- One design of return spring for three light levers in a striking clock.
- It is fixed to a flat 2.5 mm brass plate, and nothing may come through the plate's far side.
- Datum: the fixing point on the plate's face. With the lever at rest, the spring touches it 20.7 mm along and 0.35 mm to the side.
- The surface it presses is a round steel pin or a rounded brass arm, reachable from 1.0 to 2.8 mm above the plate.
- Force at rest about 0.12 N. The levers then push it back by up to 1.05 mm, at every half hour or every blow, for years.
- Dry indoor air, no upkeep.
- Three per clock: 900 a year.

So light a force over a millimetre of travel calls for a long thin blade, standing on edge to the plate. I laser cut it from hard 301 stainless strip, 0.2 mm thick, and fold it; it needs no plating.

A 5 mm wide foot lies under one short M2 screw. The strip folds up from it with a 0.8 mm inside radius, four times its thickness, and runs out as a blade 1.7 mm wide, from 1.3 to 3.0 mm above the plate. A kink of 10 degrees as it sits brings the blade back towards the fixing line. It touches 17 mm past the kink and runs on 1 mm, with rounded corners.

The blade is free from the foot's edge, 1.5 mm before the kink, so it bends over 18.5 mm. Bent 3 degrees further than it sits, which is 0.89 mm at the contact, it gives only 3 × 215 × 0.89 / 18.5³ = 0.09 N, a quarter too little. It must be bent 4 degrees further, which is 1.19 mm: 3 × 215 × 1.19 / 18.5³ = 0.12 N. Pushed back fully it then gives 0.23 N and about 370 MPa, low for hard strip.

CAD program (CadQuery, mm):

```python
"""Leaf spring."""

from math import cos, radians, sin, tan
import cadquery as cq


def polar(centre, r, angle):
    return centre[0] + r * cos(radians(angle)), centre[1] + r * sin(radians(angle))


LEAF_T, LEAF_R, LEAF_FOOT, LEAF_H, LEAF_W, LEAF_TIP, KINK_X, KINK = 0.2, 0.8, 5, 3, 1.7, 0.8, 4, 10
LEAF_L = 17
LEAF_Y = LEAF_FOOT / 2 + LEAF_R + LEAF_T / 2

length = LEAF_L + 1

half, knee = LEAF_FOOT / 2, (KINK_X, LEAF_Y)
inner, outer = LEAF_Y - LEAF_T / 2, LEAF_Y + LEAF_T / 2

# foot and upright wall, bent from one strip
foot = (
    cq.Workplane("YZ")
    .moveTo(-half, 0)
    .lineTo(half, 0)
    .tangentArcPoint((outer, LEAF_R + LEAF_T), relative=False)
    .lineTo(outer, LEAF_H)
    .lineTo(inner, LEAF_H)
    .lineTo(inner, LEAF_R + LEAF_T)
    .tangentArcPoint((half, LEAF_T), relative=False)
    .lineTo(-half, LEAF_T)
    .close()
    .extrude(half, both=True)
)

# leaf, kinked about the centre of its bend
bend_r = LEAF_R + LEAF_T / 2
bend = (KINK_X - bend_r * tan(radians(KINK / 2)), LEAF_Y - bend_r)
tip = polar(knee, length, -KINK)
leaf = (
    cq.Workplane("XY", origin=(0, 0, LEAF_H))
    .moveTo(half, outer)
    .lineTo(bend[0], outer)
    .tangentArcPoint(polar(bend, LEAF_R + LEAF_T, 90 - KINK), relative=False)
    .lineTo(*polar(tip, LEAF_T / 2, 90 - KINK))
    .lineTo(*polar(tip, LEAF_T / 2, -90 - KINK))
    .lineTo(*polar(bend, LEAF_R, 90 - KINK))
    .tangentArcPoint((bend[0], inner), relative=False)
    .lineTo(half, inner)
    .close()
    .extrude(-LEAF_W)
    .faces(">X")
    .edges("not |Z")
    .fillet(LEAF_TIP)
)

bore = cq.Workplane("XY").circle(2.2 / 2).extrude(LEAF_T, both=True)

result = foot.union(leaf).cut(bore)
```
